The raised seat of a motion ride stands on a frame with two equal sides. Design one side; we need 40 a year. Datum is the front mounting bolt at deck level, y to the rear, z up.

It is mounted at y 0, on a 20 mm bar tapped M10, and at y 280, on a 25 mm bar at most 40 high. On top lies a 33.7 mm seat-frame tube, underside at z 415, held by M8 screws in 14 mm bushes at y -88, -48, 72 and 112. A front leg joins the lower run at y -32 and the upper at y -138. Cross tubes of 33.7 mm meet the side at those points, and at y 194 below and y 160 above. The side's front ends lie at y -56 below and y -160 above; each is closed by a welded 40 mm ball cap, whose 25.4 mm spigot goes 20 mm into the tube.

The side carries 1 kN, centred at z 750 and tilted up to 18°. It is in full public view.

One bent tube makes the lower run, the rear upright and the upper run without a corner weld, and it looks right in public. I take 304 in 33.7 mm, to match the seat frame, mandrel bent and polished after welding.

The wall is 4 mm. The front bar passes through both walls in a 20.2 mm hole, which takes more than half the tube's width just where the mount loads it. The rear bar is welded under the lower bend, with no hole at all.

The runs lie 377 mm apart, and the lower one clears the deck by 4 mm. The lower bend is R110. The cross tube there reaches 5 mm into the curve, which has risen by only 0.1 mm. The upper bend is R70 and begins at y 208, clear of its cross tube.

The four bush holes are 14.2 mm and go through both walls, so the M8 screws clamp on bushes and can't crush the tube.

CAD program (build123d, mm):

```python
"""Pedestal side, drawn flat: x runs to the rear and y up, from the front end of the lower run's axis.
That end lies at y -56, z 20.85 from the front mounting bolt at deck level. The other tubes listed here belong to the rest of the ride, and aren't built."""

import math
from dataclasses import dataclass
from build123d import *

WELD_PLAY = 0.2  # of a boss in its drilled hole
TUBE_D, TUBE_WALL, NOTCH_PLAY = 33.7, 2, 0.3
RIM_Z, RIM_FRONT, RIM_FRONT_X, RIM_SIDE_Y, RIM_REAR, RIM_ANGLE, RIM_BEND = 490, 524, 180, 96, 396, 35, 100
DECK_T = 3
DECK_Z = RIM_Z + DECK_T
SKIRT_BEND = 150
LACING_D, LACING_WALL, LACING_IN, LACING_GAP = 16, 1.5, 10, 6
PED_X, PED_LIFT, PED_H, PED_BENDS, PED_WALL = 250, 4, 377, (110, 70), 4
PED_LOW = DECK_Z + PED_LIFT + TUBE_D / 2
PED_HIGH = PED_LOW + PED_H
PED_FRONT, PED_REAR, PED_LEG = (-56, -160), (340, 265), (-32, -138)  # y at the bottom and at the top
PED_RUNGS, PED_BOLTS = (194, 160), (0, 280)  # a bolt near the foot of each upright, so that the lower run carries little of the tower's load in bending
BUSH_D = 14
BOSS_D = 20
CRADLE_Z, CRADLE_TILT, CRADLE_FRONT, CRADLE_BEND = PED_HIGH + TUBE_D, 16, -228, 100  # the bender needs a straight between the two bends
RAIL_REAR, ARMREST_REAR, ARMREST_H = 190, 394, 256  # heights in the side's own plane
STRUT_Y, MID_H, CRADLE_CROSS = (160, 335), 128, (-138, 160)
BALL = 60
STEM_D = 25
STEM_H = 84
BACK_LEAN, BACK_H, BACK_BEND = 18, 592, 160
MOUNT_BOLTS = (-88, -48, 72, 112)
ARM_Y, ARM_W, ARM_L, ARM_LEAN, ARM_RAKE, ARM_BENDS, ARM_RUNG = -88, 229, 886, 31, 15, (80, 64), 297  # its rung, its rings and its top lie parallel to the rim
SOCKET_H = 40
SOCKET_SCREW = 25
GUARD_D = 25
GUARD_WALL = 1.5
GUARD_OUT = 75
GUARD_BEND = 62
GUARD_SLANT = 12
FAN_AT = 742
BAR_ARM = 616
BAR_STRUT = 88
BAR_PLUG = 30
WING_D, WING_WALL, WING_BEND, WING_ROOT, WING_TIP = 30, 1.5, 50, (468, 62), [(672, 402), (682, 250)]
ROOT_TO = 32
ROOT_SCREW = 22
UP, ACROSS, BACK = Vector(0, 0, 1), Vector(1, 0, 0), Vector(0, 1, 0)
LOW = (Align.CENTER, Align.CENTER, Align.MIN)


def sin(degrees):
    return math.sin(math.radians(degrees))


def cos(degrees):
    return math.cos(math.radians(degrees))


def tan(degrees):
    return math.tan(math.radians(degrees))


def along(point, way):
    """A place whose z points that way."""
    return Location(Plane(Vector(point), z_dir=Vector(way)))


def other(v):
    """The same point or direction on the rider's other side."""
    return Vector(-Vector(v).X, Vector(v).Y, Vector(v).Z)


def frame(origin, x, y):
    """A plane along x, with its y as near to the given one as can be."""
    return Plane(Vector(origin), Vector(x).normalized(), Vector(x).cross(Vector(y)).normalized())


@dataclass
class Tube:
    """Round tube through corners, with a bend radius at each inner one. It is drawn in its plane's coordinates.
    Notches: (point, direction, diameter) of the tube that it sits on. Holes: (point, direction, d, through both walls)."""
    plane: Plane
    corners: list
    radii: tuple = ()
    notches: tuple = ()
    holes: tuple = ()
    d: float = TUBE_D
    wall: float = TUBE_WALL

    def own(self, p, direction=None):
        at = self.plane.to_local_coords(Vector(p))
        return at if direction is None else (at, self.plane.to_local_coords(Vector(p) + Vector(direction).normalized()) - at)

    def bends(self):
        """Start, middle, end, angle and radius of each bend."""
        points, found = [self.own(p) for p in self.corners], []
        for a, b, c, r in zip(points, points[1:], points[2:], self.radii):
            come, go = (b - a).normalized(), (c - b).normalized()
            angle = come.get_angle(go)
            reach = r * tan(angle / 2)
            found.append((b - come * reach, b + (go - come).normalized() * (r / cos(angle / 2) - r), b + go * reach, angle, r))
        return found


def short_of(d, host=TUBE_D):
    """How far from its host's axis a notched tube ends, so that the notch has no knife edge."""
    return max(7, math.sqrt(max(host ** 2 - d ** 2, 0)) / 2 - 1.5)


def rung(a, b, hosts_a, hosts_b, d=TUBE_D, wall=TUBE_WALL, holes=(), ease=(0, 0)):
    """A straight tube between points on two other tubes' axes, notched to the hosts' directions. Ease: room for a host's bend."""
    run = (Vector(b) - Vector(a)).normalized()
    a, b = Vector(a) + run * ease[0], Vector(b) - run * ease[1]
    notches = [(p, h, TUBE_D) for p, hosts in ((a, hosts_a), (b, hosts_b)) for h in hosts]
    ends = [a + run * short_of(d) * bool(hosts_a), b - run * short_of(d) * bool(hosts_b)]
    return Tube(frame(a, run, notches[0][1]), ends, (), notches, holes, d, wall)


def stem():
    """Stands on a tube along y, and carries a ball."""
    top = STEM_H - math.sqrt((BALL / 2) ** 2 - (STEM_D / 2 - TUBE_WALL) ** 2)
    return rung((0, 0, 0), (top, 0, 0), [BACK], [], STEM_D)


RIM_SIDE_X = RIM_FRONT_X + (RIM_FRONT + RIM_SIDE_Y) * tan(RIM_ANGLE)
RIM = [(RIM_FRONT_X, -RIM_FRONT), (RIM_SIDE_X, RIM_SIDE_Y), (RIM_SIDE_X - (RIM_REAR - RIM_SIDE_Y) * tan(RIM_ANGLE), RIM_REAR)]
SIDES = (-90, -RIM_ANGLE, RIM_ANGLE, 90)  # which way each side of the deck faces
RIM_OFF = [x * cos(a) + y * sin(a) for (x, y), a in zip([RIM[0], *RIM], SIDES)]
RIM_WAY, RIM_NORMAL = Vector(sin(RIM_ANGLE), cos(RIM_ANGLE)), Vector(cos(RIM_ANGLE), -sin(RIM_ANGLE))


def meeting(a, b, p, q, z=0):
    """Where two sides meet that face a and b, and lie p and q from the centre."""
    return Vector((p * sin(b) - q * sin(a)) / sin(b - a), (q * cos(a) - p * cos(b)) / sin(b - a), z)


def half_outline(facings, offsets, z=0):
    """Front middle, corners and rear middle of the outline whose sides face those ways and lie so far from the centre."""
    return [Vector(0, -offsets[0], z), *[meeting(*corner, z) for corner in zip(facings, facings[1:], offsets, offsets[1:])], Vector(0, offsets[-1], z)]


LACING_OFF, LACING_BENDS, LACING_APART = [o - LACING_IN for o in RIM_OFF], [SKIRT_BEND - LACING_D / 2] * 3, (TUBE_D + LACING_D) / 2 + LACING_GAP
LACING_Z = RIM_Z - math.sqrt(LACING_APART ** 2 - LACING_IN ** 2)
PED_LEG_WAY = Vector(0, PED_LEG[1] - PED_LEG[0], PED_H)
PED_SIDE = [(PED_X, PED_FRONT[0], PED_LOW), (PED_X, PED_REAR[0], PED_LOW), (PED_X, PED_REAR[1], PED_HIGH), (PED_X, PED_FRONT[1], PED_HIGH)]
PED_RUNG_AT = [(PED_LEG[0], PED_LOW), (PED_LEG[1], PED_HIGH), (PED_RUNGS[0], PED_LOW), (PED_RUNGS[1], PED_HIGH)]
SIDE = frame((PED_X, 0, CRADLE_Z), BACK, (sin(CRADLE_TILT), 0, cos(CRADLE_TILT)))


def on_side(y, h):
    return SIDE.from_local_coords((y, h, 0))


def armrest(y):
    return on_side(y, ARMREST_H)


STRUT_FOOT, ELBOW = on_side(STRUT_Y[0], 0), armrest(STRUT_Y[1])
STRUT_WAY = (ELBOW - STRUT_FOOT).normalized()
BEND_INTO = CRADLE_FRONT + CRADLE_BEND - CRADLE_CROSS[0]  # the seat frame's front cross tube meets that frame's side a little way into its bend
BEND_ANGLE = math.degrees(math.asin(BEND_INTO / CRADLE_BEND))
CROSS_FRONT, CROSS_WAY = on_side(CRADLE_CROSS[0], CRADLE_BEND * (1 - cos(BEND_ANGLE))), BACK * cos(BEND_ANGLE) - SIDE.y_dir * sin(BEND_ANGLE)
BUSH_HOLE = BUSH_D + WELD_PLAY
CRADLE_BOLTS = [((PED_X, y, CRADLE_Z), UP, BUSH_HOLE, True) for y in MOUNT_BOLTS]
BACK_PLANE = frame((0, ELBOW.Y, ELBOW.Z), ACROSS, (0, sin(BACK_LEAN), cos(BACK_LEAN)))
BACK_TAPER = math.degrees(math.atan2(ELBOW.X, BACK_H - BACK_BEND) - math.asin(BACK_BEND / math.hypot(ELBOW.X, BACK_H - BACK_BEND)))
BACK_WAY, BACK_OUT = Vector(-sin(BACK_TAPER), cos(BACK_TAPER)), Vector(cos(BACK_TAPER), sin(BACK_TAPER))


def on_back(p):
    return BACK_PLANE.from_local_coords(Vector(p))


def hoop_at(h):
    return Vector(ELBOW.X - h * tan(BACK_TAPER), h)


WING = [hoop_at(WING_ROOT[0]), Vector(WING_TIP[0]), Vector(WING_TIP[1]), hoop_at(WING_ROOT[1])]
WING_EDGES = [(b - a).normalized() for a, b in zip(WING, WING[1:])]
WING_LEGS = {"Upper wing plug": (WING[0], WING_EDGES[0]), "Lower wing plug": (WING[3], -WING_EDGES[2])}
WING_BOLTS = [p + BACK_WAY * ROOT_SCREW * leg.dot(BACK_WAY) / leg.dot(BACK_OUT) for p, leg in WING_LEGS.values()]
ARM_UP = RIM_NORMAL * sin(ARM_LEAN) + UP * cos(ARM_LEAN)
ARM = frame((RIM_FRONT_X + (ARM_Y + RIM_FRONT) * tan(RIM_ANGLE), ARM_Y, RIM_Z), ARM_UP * sin(ARM_RAKE) - RIM_WAY * cos(ARM_RAKE), ARM_UP)


def on_arm(x, y, z=0):
    """x is forward."""
    return ARM.from_local_coords((x, y, z))


def arm_foot(leg):
    return on_arm(leg * ARM_W / 2, -leg * ARM_W / 2 * tan(ARM_RAKE))


GUARD_HALF = ARM_W / 2 / cos(ARM_RAKE)
BAR_FROM, BAR_TO = STRUT_FOOT + STRUT_WAY * BAR_STRUT, on_arm(-ARM_W / 2, BAR_ARM)
BAR_WAY = (BAR_TO - BAR_FROM).normalized()
ARM_SCREWS = [(arm_foot(leg) + ARM.y_dir * (SOCKET_H + SOCKET_SCREW), ARM.x_dir * leg) for leg in (1, -1)]
FAN_SCREWS = [(on_arm(leg * ARM_W / 2, FAN_AT), ARM.x_dir * leg) for leg in (1, -1)]


def cross_tube(p, *hosts, ease=0):
    return rung(p, other(p), hosts, [other(h) for h in hosts], ease=(ease, ease))


TUBES = {
    "Lacing rail": Tube(Plane.XY.offset(LACING_Z), half_outline(SIDES, LACING_OFF, LACING_Z), LACING_BENDS, d=LACING_D, wall=LACING_WALL),
    "Rim half": Tube(Plane.XY.offset(RIM_Z), half_outline(SIDES, RIM_OFF, RIM_Z), [RIM_BEND] * 3),
    "Pedestal side": Tube(frame(PED_SIDE[0], BACK, UP), PED_SIDE, PED_BENDS, wall=PED_WALL,
                          holes=[((PED_X, PED_BOLTS[0], PED_LOW), -UP, BOSS_D + WELD_PLAY, True)] + [((PED_X, y, PED_HIGH), UP, BUSH_HOLE, True) for y in MOUNT_BOLTS]),
    "Pedestal leg": rung((PED_X, PED_LEG[0], PED_LOW), (PED_X, PED_LEG[1], PED_HIGH), [BACK], [BACK]),
    "Front rung": cross_tube(Vector(PED_X, *PED_RUNG_AT[0]), BACK, PED_LEG_WAY),
    "Rear rung": cross_tube(Vector(PED_X, *PED_RUNG_AT[2]), BACK),
    "Cradle side": Tube(SIDE, [on_side(RAIL_REAR, 0), on_side(CRADLE_FRONT, 0), armrest(CRADLE_FRONT), armrest(ARMREST_REAR)], [CRADLE_BEND] * 2, holes=CRADLE_BOLTS),
    "Cradle strut": rung(STRUT_FOOT, ELBOW, [BACK], [BACK], holes=[(BAR_FROM, BAR_WAY, BUSH_HOLE, True)]),
    "Mid rail": rung(on_side(CRADLE_FRONT, MID_H), STRUT_FOOT + (ELBOW - STRUT_FOOT) * (MID_H / ARMREST_H), [SIDE.y_dir], [STRUT_WAY]),
    "Cradle front tube": cross_tube(CROSS_FRONT, CROSS_WAY, ease=0.4),
    "Cradle rear tube": cross_tube(on_side(CRADLE_CROSS[1], 0), BACK, STRUT_WAY),
    "Elbow tube": cross_tube(armrest(ARMREST_REAR - TUBE_D / 2 - 2), BACK),
    "Back hoop": Tube(BACK_PLANE, [on_back(p) for p in (hoop_at(8), hoop_at(ELBOW.X / tan(BACK_TAPER)), other(hoop_at(8)))], [BACK_BEND],
                      [(ELBOW, BACK, TUBE_D), (other(ELBOW), BACK, TUBE_D)],
                      [(on_back(flip(p)), on_back(flip(BACK_OUT)) - BACK_PLANE.origin, BUSH_HOLE, True) for p in WING_BOLTS for flip in (Vector, other)]),
    "Ball stem": stem(),
    "Arm": Tube(ARM, [arm_foot(1) + ARM.y_dir * SOCKET_H, arm_foot(1) + ARM.y_dir * ARM_L, arm_foot(-1) + ARM.y_dir * ARM_L, arm_foot(-1) + ARM.y_dir * SOCKET_H], ARM_BENDS,
                holes=[(p, out, 6.6, False) for p, out in ARM_SCREWS] + [(p, out, BUSH_HOLE, True) for p, out in FAN_SCREWS]),
    "Arm rung": rung(arm_foot(1) + ARM.y_dir * ARM_RUNG, arm_foot(-1) + ARM.y_dir * ARM_RUNG, [ARM.y_dir], [ARM.y_dir]),
    "Fan guard": Tube(Plane.XY, [(s * (GUARD_HALF - y * tan(GUARD_SLANT)), y) for s, y in ((1, short_of(GUARD_D)), (1, GUARD_OUT), (-1, GUARD_OUT), (-1, short_of(GUARD_D)))], [GUARD_BEND] * 2,
                      [((s * GUARD_HALF, 0), (-sin(ARM_RAKE), 0, -cos(ARM_RAKE)), TUBE_D) for s in (1, -1)], d=GUARD_D, wall=GUARD_WALL),
    "Side bar": rung(BAR_FROM + BAR_WAY * BAR_PLUG, BAR_TO, [], [ARM.y_dir]),
    "Wing frame": Tube(BACK_PLANE, [on_back(p) for p in (WING[0] + WING_EDGES[0] * ROOT_TO, WING[1], WING[2], WING[3] - WING_EDGES[2] * ROOT_TO)], [WING_BEND] * 2, d=WING_D, wall=WING_WALL),
}
t = TUBES["Pedestal side"]

start, end = t.own(t.corners[0]), t.own(t.corners[-1])
with BuildPart() as tube:
    with BuildLine() as path:
        at = start
        for a, middle, b, _, _ in t.bends():
            if (a - at).length > 0.01:
                Line(at, a)
            ThreePointArc(a if (a - at).length > 0.01 else at, middle, b)
            at = b
        Line(at, end)
    with BuildSketch(Plane(start, x_dir=(0, 0, 1), z_dir=t.own(t.corners[1]) - start)):
        Circle(t.d / 2)
        Circle(t.d / 2 - t.wall, mode=Mode.SUBTRACT)
    sweep(path=path.wire())
    for p, direction, d in t.notches:
        with Locations(along(*t.own(p, direction))):
            Cylinder((d + NOTCH_PLAY) / 2, 3 * TUBE_D, mode=Mode.SUBTRACT)
    for p, direction, d, through in t.holes:
        with Locations(along(*t.own(p, direction))):
            Cylinder(d / 2, 1.4 * t.d if through else 0.7 * t.d, align=Align.CENTER if through else LOW, mode=Mode.SUBTRACT)

result = tube.part
```
